- A robot's hip and ankle each have two crossing axes. This part holds the front pivot of the roll axis on the body of the pitch servo.
- Datum: the crossing point; x toward the servo's horn, y to the rear, z up.
- Servo case: back at x = -17, front side at y = -10.5, from z = -30.5 to 10.5. M2 threads in its back at y = -6, z = 6 and -27. An 8 mm boss stands on the back, on the pitch axis.
- Pivot: an M3 thread on the roll axis, with a face at y = -15.8 for a bearing's inner ring.
- Another frame holds the servo's rear half, from y = 0.3 backwards.
- Room: the leg's cheeks turn at x = ±22; the roll bracket's cheek passes at y = -16.9.
- Load: 36 N across the pivot, in any direction, centred at y = -17.8. It arises when the 2.4 kg robot stands on the toe edge of one foot, at y = -50; the roll axis's other support is the servo horn at y = 43, so 23.5 N × 93 / 60.8 = 36 N.
- Number: four a year.

The pivot sits in front of the servo, but the threads are in its back, so the part has to turn a corner. An L of 1.2 mm 5052 sheet does this with one bend and fits the narrow gaps.

The front face lies 0.3 mm off the case, and the side flange is screwed to the case's back. The 36 N acts in the plane of the front sheet, where it is stiff. Only the 6.4 mm from sheet to bearing tips it, with 230 N mm.

A self-clinching M3 standoff, 5 mm long in a 4.2 mm hole, gives the thread and puts its end at y = -15.8. The flange stops at y = -0.3, which leaves 0.6 mm to the rear frame, and is notched round the boss. The two screws are 33 mm apart, as far as the case allows.

The front sheet is cut back diagonally below the pivot and has a three-cornered window.

The part in build123d (millimetres):

```python
"""Front yoke A."""

from build123d import *

T = 1.2
M2_CLEAR = 2.2
NOSE = 10.5
TAIL = 30.5
FACE = 17
BOSS_CLEAR = 8.2
TAIL_HOLE = 27
NOSE_HOLE = -6
HOLE_Y = 6
LOW_TAIL_HOLE = 25
STANDOFF_D = 4.2
YOKE_FRONT = -12
YOKE_GAP = 0.3
X = Vector(1, 0, 0)
Y = Vector(0, 1, 0)
BOTH = (1, -1)
CUT, KEEP = Mode.SUBTRACT, Mode.INTERSECT
DOWN = (Align.CENTER, Align.CENTER, Align.MAX)
TAIL_HOLES = [(TAIL_HOLE, s * HOLE_Y) for s in BOTH]
NOSE_HOLES, LOW_TAIL_HOLES = ([(x, s * HOLE_Y) for s in BOTH] for x in (NOSE_HOLE, LOW_TAIL_HOLE))
CASE_HOLES = TAIL_HOLES + NOSE_HOLES
HANGING_HOLES = [(y, -x) for x, y in CASE_HOLES]         # of a servo whose tail points down


def at(point, z_dir, x_dir=None):
    return Location(Plane(origin=point, z_dir=z_dir, x_dir=x_dir))


def drill(d, depth, face, points):
    """Holes from points on a face that looks along `face`."""
    with Locations(*[at(p, face) for p in points]):
        Cylinder(d / 2, depth, align=DOWN, mode=CUT)


def outline(corners, r=0):
    """A polygon; r rounds all its corners."""
    with BuildSketch() as s:
        Polygon(*corners, align=None)
        if r:
            fillet(s.vertices(), r)
    return s.sketch


def channel(inside, legs, t=T):
    """Section of a U bent from sheet, to a radius of t: the web's outside lies on y = 0, the legs rise to y = legs."""
    with BuildSketch() as s:
        RectangleRounded(inside + 2 * t, 2 * legs, 2 * t, align=(Align.CENTER, Align.MIN))
        with Locations((0, t)):
            RectangleRounded(inside, 2 * legs, t, align=(Align.CENTER, Align.MIN), mode=CUT)
        Rectangle(2 * inside, legs, align=(Align.CENTER, Align.MIN), mode=KEEP)
    return s.sketch


def angle(along_x, along_y):
    """Section of an L bent from sheet, with its outer corner on the origin."""
    with BuildSketch() as s:
        with Locations((along_x + T, 0)):
            add(channel(2 * along_x, along_y))
        Rectangle(along_x, along_y, align=(Align.MIN, Align.MIN), mode=KEEP)
    return s.sketch


def through(sketch, plane, mode=CUT):
    extrude(plane * sketch, amount=200, both=True, mode=mode)


hand = 1

side, band = -FACE - T, 15
with BuildPart() as yoke:
    extrude(Pos(side, YOKE_FRONT, -TAIL) * angle(band - side, -YOKE_FRONT - YOKE_GAP), amount=NOSE + TAIL)
    through(outline([(side, NOSE), (band, NOSE), (band, -1), (2, -12), (-11, -25), (-11, -TAIL), (side, -TAIL)]), Plane.XZ, KEEP)
    through(outline([(-12.5, -1), (-12.5, -15), (-5.5, -8)], 0.8), Plane.XZ)
    drill(STANDOFF_D, T, -Y, [(0, YOKE_FRONT, 0)])
    drill(BOSS_CLEAR, T, -X, [(side, 0, 0)])
    drill(M2_CLEAR, T, -X, [(side, y, z) for y, z in HANGING_HOLES if y < 0])
    if hand < 0:
        mirror(about=Plane.YZ, mode=Mode.REPLACE)

result = yoke.part
```
